A reception robot's chest and shoulder should look like one thick, bent slab, and this part forms its visible edge, 100 a year with cheap tooling. Measured from the touch screen's middle on the chest's face, which leans back 12° and, about a corner 176 mm up, bends into a shoulder that rises 3° to the rear and is crowned 7 mm over the panel's width, the neighbours are a 3 mm face panel 342 mm wide, with its lower edge 249 mm down and a screen recess whose rim is 334 × 216 mm, and the robot's body, 296 mm wide, whose surface runs 35 mm under the shoulder's sides and 35 mm behind the chest's face, down to 109 mm below the screen's middle, where it turns back. The neck's foot, 96 mm wide, stands on the body and reaches 226 mm back, and a row of sensors 160 mm wide sits behind the panel, 128 mm up. The shoulder may reach 290 mm back from the screen's middle; the part carries only itself, indoors, and is touched and wiped.

A formed panel can't wrap round the slab's edge, so the edge becomes a hollow frame of its own. Rotational moulding in PVC gives a closed, light section from a simple mould, with walls of 3 mm.

The frame is 396 mm wide, which lets it stand 50 mm past the body on each side, and 35 mm thick, which fills the space to the body down to where that turns back; the lowest 164 mm hang free. It ends 273 mm below the screen's middle. Its outer edges are rounded to 7 mm, and chest and shoulder meet in a 72 mm bend.

A rebate takes the panel. It is 345 mm wide, so 1.5 mm remains on each side for moulding tolerance, paint and adhesive. It is 4.5 mm deep, which sinks the 3 mm panel by 1.5 mm. Inside it, a window clears the screen recess, the sensors and the neck's foot, and leaves a ledge of 5.5 mm at each side of the recess, 4 mm of it under the panel, to bond to. The frame shrinks onto the mould in the window as it cools, and walls without draft would grip it, so they have 1°. The window narrows by 0.5 mm on each side over the 30.5 mm from the ledge to the back. In the shoulder its sides run on, and at the far end it is 3.6 mm narrower on each side; the 257 mm left there still clear the neck's foot.

Two 6 mm holes in the back, near the lower edge, vent the hollow.

CAD program (CadQuery, mm):

```python
"""Chest border."""

import math
import cadquery as cq


def sin(degrees):
    return math.sin(math.radians(degrees))


def cos(degrees):
    return math.cos(math.radians(degrees))


def tan(degrees):
    return math.tan(math.radians(degrees))


def leaning(origin, lean):
    """A plane that leans back: x across, y up its slope, z out of it."""
    return cq.Plane(origin, (1, 0, 0), (0, -cos(lean), sin(lean)))


SIDES = (-1, 1)
RIM_FILLET = 6
FAR = 700  # longer than any piece is wide
CHEST_LEAN, SHOULDER_SLOPE = 12, 3
CHEST_Y, CHEST_Z = -168, 862  # about the middle of the screen
SHOULDER_Z = 1041
# The chest's face is the XY plane, with its middle at the origin
UPRIGHT = leaning((0, 0, 0), 90 - CHEST_LEAN)
SHOULDER = leaning(UPRIGHT.toWorldCoords((0, SHOULDER_Z - CHEST_Z, CHEST_Y)), 180 - CHEST_LEAN - SHOULDER_SLOPE)
SLAB_W, SLAB_T, SLAB_DROP, SLAB_REAR, SLAB_R, SLAB_BEND_R, CROWN = 396, 35, 273, 111, 7, 72, 7
BORDER_WALL, BORDER_INNER_R = 3, 1.5
PANEL_W, PANEL_DROP, PANEL_SINK, PANEL_WALL = 342, 249, 1.5, 3
PANEL_GAP = 1.5  # takes 0.8 of the moulded rebate, 0.2 of the panel's routed edge and the paint; the adhesive fills it
RECESS_W = 322
RECESS_H = 204
WINDOW_W, WINDOW_DROP, WINDOW_DEPTH, WINDOW_R = 264, 236, 208, 10  # width, drop and radius at the ledge
WINDOW_DRAFT = 1  # the frame shrinks onto the mould here


def slab_face(depth):
    """All that lies behind the chest's face and under the crowned shoulder, by depth or more."""
    radius = (PANEL_W / 2) ** 2 / (2 * CROWN)
    half = (SLAB_W + SLAB_T) / 2
    edge = CROWN - radius + math.sqrt((radius - depth) ** 2 - half**2)
    rear = cq.Plane(SHOULDER.toWorldCoords((0, FAR / 3, 0)), (1, 0, 0), -SHOULDER.yDir)
    return (
        cq.Workplane(rear)
        .moveTo(-half, -FAR)
        .lineTo(half, -FAR)
        .lineTo(half, edge)
        .threePointArc((0, CROWN - depth), (-half, edge))
        .close()
        .extrude(FAR)
        .cut(cq.Workplane(origin=(0, 0, -depth)).rect(2 * FAR, 2 * FAR).extrude(FAR))
        .faces(">Z")
        .edges(">Y")
        .fillet(SLAB_BEND_R - depth)
    )


def slab_back(depth):
    """All that lies behind the slab's underside, which is depth below its face."""
    origin, normal, slope = SHOULDER.origin, SHOULDER.zDir, SHOULDER.yDir
    bend = origin.y - (depth - (depth + origin.z) * normal.z) / normal.y
    rear = (bend + FAR * slope.y, -depth + FAR * slope.z)
    return (
        cq.Workplane("YZ")
        .polyline([(-FAR, -depth), (bend, -depth), rear, (-FAR, rear[1])])
        .close()
        .extrude(FAR / 2, both=True)
        .edges(cq.selectors.NearestToPointSelector((0, bend, -depth)))
        .fillet(SLAB_BEND_R - depth)
    )


def border_form(inset=0):
    """The frame round chest and shoulder, with a rebate for the panel and a window behind it."""

    def window_at(z):
        """The window's outline at z from the chest's face; it narrows toward the back."""
        grow = inset + (z + PANEL_SINK + PANEL_WALL) * tan(WINDOW_DRAFT)
        narrow = WINDOW_W / 2 + grow
        wide = RECESS_W / 2 + RIM_FILLET + grow
        high = RECESS_H / 2 + RIM_FILLET + grow
        low = -WINDOW_DROP - grow
        right = [(narrow, low), (narrow, -high), (wide, -high), (wide, high), (narrow, high), (narrow, low + FAR)]
        left = [(-x, y) for x, y in reversed(right)]
        return (
            cq.Sketch()
            .polygon(right + left + right[:1])
            .vertices(">X or <X or <Y")
            .fillet(WINDOW_R + grow)
            .reset()
            .moved(cq.Location((0, 0, z)))
        )

    gap = PANEL_GAP + inset
    rebate = (
        cq.Workplane(origin=(0, FAR / 2 - PANEL_DROP - gap, SLAB_T))
        .rect(PANEL_W + 2 * gap, FAR)
        .extrude(-FAR / 2)
        .edges("|Z and <Y")
        .fillet(gap)
        .cut(slab_face(PANEL_SINK + PANEL_WALL + inset))
    )
    if inset:
        # the floor's edges along the sides and the bottom
        rebate = (
            rebate.edges()
            .filter(lambda e: -FAR / 3 < e.Center().z < 0 and e.Center().y < FAR / 2)
            .filter(lambda e: abs(e.Center().x) > PANEL_W / 2 or e.Center().y < -PANEL_DROP / 2)
            .fillet(inset)
        )

    window = (
        cq.Workplane()
        .placeSketch(window_at(-WINDOW_DEPTH - inset), window_at(SLAB_T))
        .loft(ruled=True)
        .faces("<Z")
        .edges()
        .filter(lambda e: abs(e.Center().x) > 1 and e.Center().y > RECESS_H)
        .fillet(WINDOW_R + inset)
    )

    before_rear = (
        cq.Workplane(UPRIGHT)
        .workplane(offset=CHEST_Y - SLAB_REAR + inset)
        .rect(SLAB_W - 2 * inset, FAR)
        .extrude(FAR)
    )
    above_bottom = cq.Workplane("XZ", origin=(0, inset - SLAB_DROP, 0)).rect(2 * FAR, 2 * FAR).extrude(-FAR)
    return (
        slab_face(inset)
        .intersect(before_rear)
        .intersect(above_bottom)
        .cut(slab_back(SLAB_T - inset))
        .faces("|X or <Y or <Z")
        .edges()
        .fillet(SLAB_R - inset)
        .cut(rebate)
        .cut(window)
    )


def border_room():
    core = border_form(BORDER_WALL + BORDER_INNER_R).solids().val()
    skin = core.shell([], BORDER_INNER_R)
    return cq.Workplane(obj=cq.Solid.makeSolid(skin.outerShell()))


BORDER_VENTS = [(side * 150, -SLAB_DROP + 18) for side in SIDES]


def make_chest_border():
    """A hollow frame of its own, because a formed panel can't wrap round the slab's edge"""
    vents = (
        cq.Workplane(origin=(0, 0, BORDER_WALL + 2 - SLAB_T))
        .pushPoints(BORDER_VENTS)
        .circle(6 / 2)
        .extrude(-(BORDER_WALL + 4))
    )
    return border_form().cut(border_room()).cut(vents)


result = make_chest_border()
```
